Output shaft of a wet core drill: turns the bit and feeds it water. z in mm, up from the upper bearing's lower face.
- Bearings: 20 bore, z 0 to 14, on a 2 mm washer; 25 bore, z −101 to −86.
- Slip clutch above the lower bearing: 25 bore, key 8 × 7 × 40 centred at z −63, M25 × 1.5 nut at z −29 to −20. It squeezes the stack, lower bearing's inner ring included, with 23 kN.
- Lip seals for a 32 shaft: z −134 to −128, −121 to −115, −110 to −104. Water at 3 bar enters at z −124.5.
- Below z −161: release ring, 32 bore, 15 high; then the bit, with a 32 pilot bore 6 deep and a 1 1/4-7 UNC thread.
- The user must hold the spindle with a spanner between z −161 and −138.
- Loads: 145 N m, 2 kN thrust.
- 1,200 yearly.

Water runs through this shaft and seals rub on it, so it is stainless 420, which can be hardened. The seal lands are hardened and ground to 32 mm.

It is turned from 41 mm hexagon bar. The bar's own flats, left from z −161 to −140, give the spanner its grip, and their lower face takes the bit's thrust through the release ring.

A shoulder at z −101 backs the lower bearing. It is 29.2 mm across, and the bearing's 1 mm chamfer leaves contact from 27 mm outward, so the clutch's 23 kN presses it with about 240 MPa. From there a 25 degree cone rises to 32 mm and opens the seals' lips during assembly.

A 10 mm bore runs up from the nose and stops just above the 6 mm cross hole at z −124.5, so no water gets near the clutch.

The 31.95 mm pilot centres ring and bit; the thread only pulls. The 25 mm bearing seat carries the full torque: 145 N m gives 47 MPa there.

The part in CadQuery (millimetres):

```python
"""Spindle."""

import math

import cadquery as cq

TIGHT = 0.03


def steps(z, *rows, ends=(0, 0)):
    """Corners (diameter, z) of a stepped round from z upward; rows are (diameter, up to z); ends are chamfers."""
    starts = [z, *(to for _, to in rows)]
    corners = [p for (d, to), start in zip(rows, starts) for p in ((d, start), (d, to))]
    (d0, z0), (d1, z1), (a, b) = corners[0], corners[-1], ends
    return [(d0 - 2 * a, z0), (d0, z0 + a)][not a:] + corners[1:-1] + [(d1, z1 - b), (d1 - 2 * b, z1)][: 1 + bool(b)]


NOSE = -138
MAIN_Z = -101
PORT_Z = -124.5
SEAL = (32, 42, 6)
FINAL_Z = -72
FINAL_W = 18
NOSE_THREAD = 31.75, 3.629  # 1 1/4-7 UNC
SPINDLE_END, COLLAR_Z, HEX_Z, HEX_AF = -222, -176, (-161, NOSE - 2), 41
PILOT_D, PILOT_L, SEAL_LEAD = 32, 6, (29.2, MAIN_Z - 3)  # a pilot centres the bit; a 25 degree cone opens the seals' lips
PLATE_H = 10
RING_T = 2
PRESSURE_Z = FINAL_Z - RING_T - PLATE_H, FINAL_Z + FINAL_W + RING_T
NUT_THREAD = (25, 1.5, -33, -17)
NOSE_RUN_OUT = COLLAR_Z - PILOT_L - 8
SPINDLE = [
    *steps(
        SPINDLE_END,
        (NOSE_THREAD[0], NOSE_RUN_OUT),
        (27, COLLAR_Z - PILOT_L + 0.5),
        (PILOT_D - 0.05, HEX_Z[0]),
        (48, HEX_Z[1]),
        (SEAL[0], SEAL_LEAD[1]),
        ends=(2.5, 0),
    ),
    (SEAL_LEAD[0], MAIN_Z),
    *steps(
        MAIN_Z,
        (25.01, PRESSURE_Z[0]),
        (NUT_THREAD[0], NUT_THREAD[3]),
        (23, -2),
        (20.01, 14),
        ends=(0, 0.5),
    ),
]
WATER_BORE = 10, PORT_Z + 6
SPINDLE_KEY = 8, 7, 40, FINAL_Z + FINAL_W / 2


def key_floor(d, key):
    """From the shaft's axis to the floor of a DIN 6885 key seat."""
    return d / 2 - {5: 3, 8: 4}[key[0]]


def make_key(w, h, length, middle=0, floor=0):
    """Round-ended parallel key, along z, standing on x = floor."""
    return cq.Workplane("YZ", origin=(floor, 0, middle)).slot2D(length, w, 90).extrude(h)


outline = [(0, SPINDLE_END), *[(d / 2, z) for d, z in SPINDLE], (0, SPINDLE[-1][1])]
body = cq.Workplane("XZ").polyline(outline).close().revolve(360, (0, 0, 0), (0, 1, 0))

hexagon = (
    cq.Workplane("XY", origin=(0, 0, SPINDLE_END))
    .polygon(6, HEX_AF / math.cos(math.pi / 6))
    .extrude(300)
)
water_bore = (
    cq.Workplane("XY", origin=(0, 0, SPINDLE_END))
    .circle(WATER_BORE[0] / 2)
    .extrude(WATER_BORE[1] - SPINDLE_END)
)
key = make_key(SPINDLE_KEY[0] - TIGHT, *SPINDLE_KEY[1:], floor=key_floor(25, SPINDLE_KEY))
port = cq.Workplane("XZ", origin=(0, 0, PORT_Z)).circle(6 / 2).extrude(SEAL[0] / 2 + 1, both=True)

result = body.intersect(hexagon).cut(water_bore).cut(key).cut(port)
```
